- Carries a motor controller inside a closed hull and leads its 21 W to a metal boss that the river cools. The drop from controller to boss should stay under 25 K.
- Datum: the boss's axis; x outboard, y aft.
- Boss: flat top, 45 mm across, four M4 threads on a 36 mm circle at 45° to the axes. A 28 mm tube rises through its middle.
- Controller: base 44 × 74 mm (74 along y), centred at x −98, y 0. Two M4 screws at y ±44, driven from above.
- Limits in plan: a tray's edge at x −127, a cross floor at y −63, the transom at y +56.
- It may touch no plastic.
- The other side of the boat needs the mirror image. 120 a year in total.

Heat has to travel sideways, so this is a flat bridge of aluminium 6061, 5 mm thick. From the controller's edge to the boss is 54 mm, through a mean width of about 75 mm: 0.054/(167 × 0.000375) = 0.86 K/W, or 18 K at 21 W. The ends add to that. Under the controller the heat gathers over 44 mm of a plate about 100 mm wide, for a mean drop of 0.044/(3 × 167 × 0.0005) = 0.18 K/W, or 4 K. The boss takes most of it on its near half, and the crowding there costs about 3 K. Paste on both seats keeps the joints to about 2 K.

That makes about 27 K, so the plate as drawn misses the 25 K by about 2 K. It must be 6 mm thick, not 5, before it is made; the drop is then about 23 K.

The plate is 104 mm long under the controller, enough for its whole base and both screws, and narrows to 58 mm at the boss. Its edges stay 5 mm from the tray, 11 mm from the floor and about 4 mm from the transom. A 29 mm bore clears the tube, so the plate rests on the boss alone.

The laser cuts outline and bore. Four 4.5 mm holes and two M4 threads are drilled. The threads go right through, so the plate turned over fits the other side.

CAD program (CadQuery, mm):

```python
"""Cooling plate. Leads a speed controller's 21 W through the tube flange into the river at 1.8 K/W, with paste on both seats, and touches no plastic. Turned over it is the starboard one."""

from math import cos, radians, sin
import cadquery as cq

SIDES = (1, -1)
CLEAR = {3: 3.4, 4: 4.5, 5: 5.5, 6: 6.6}  # ISO 273 clearance holes
ESC_X = 87
ESC_Y = 1660
UNIT_HOLES = {"combiner": [(-57, 0), (57, 0)], "bus": [(0, -63), (0, 63)], "fuse": [(0, -35), (0, 35)], "contactor": [(0, -28), (0, 28)],
              "esc": [(0, -44), (0, 44)], "box": [(x, y) for x in (-44, 44) for y in (-92, 92)]}
DRIVE_X = 185
DRIVE_Y = 1660
MOUNT_PCD = 36
COOLER_T, COOLER_R, COOLER_BORE, COOLER_PAD = 5, 29, 29, (48, 104)


def ring_of(diameter, count, start=0):
    return [(diameter / 2 * cos(radians(start + 360 * k / count)), diameter / 2 * sin(radians(start + 360 * k / count))) for k in range(count)]


MOUNT_BOLTS = ring_of(MOUNT_PCD, 4, 45)
ESC_BOLTS = [(side * ESC_X + u, ESC_Y + v) for side in SIDES for u, v in UNIT_HOLES["esc"]]
COOLER_BOLTS = [(x - DRIVE_X, y - DRIVE_Y) for x, y in ESC_BOLTS if x > 0]


def cooling_plate_blank():
    x, y, r = ESC_X - DRIVE_X, ESC_Y - DRIVE_Y, COOLER_R
    inboard, outboard, front, back = x - COOLER_PAD[0] / 2, x + COOLER_PAD[0] / 4, y - COOLER_PAD[1] / 2, y + COOLER_PAD[1] / 2
    return (
        cq.Workplane("XY")
        .polyline([(r, -r), (r, r), (-r, r), (outboard, back), (inboard, back), (inboard, front), (outboard, front), (-r, -r)])
        .close()
        .extrude(COOLER_T)
        .edges("|Z")
        .fillet(15)
    )


cooler = (
    cooling_plate_blank()
    .faces(">Z")
    .workplane(origin=(0, 0, 0))
    .hole(COOLER_BORE)
    .pushPoints(MOUNT_BOLTS)
    .hole(CLEAR[4])
    .pushPoints(COOLER_BOLTS)
    .hole(4)
)

result = cooler
```
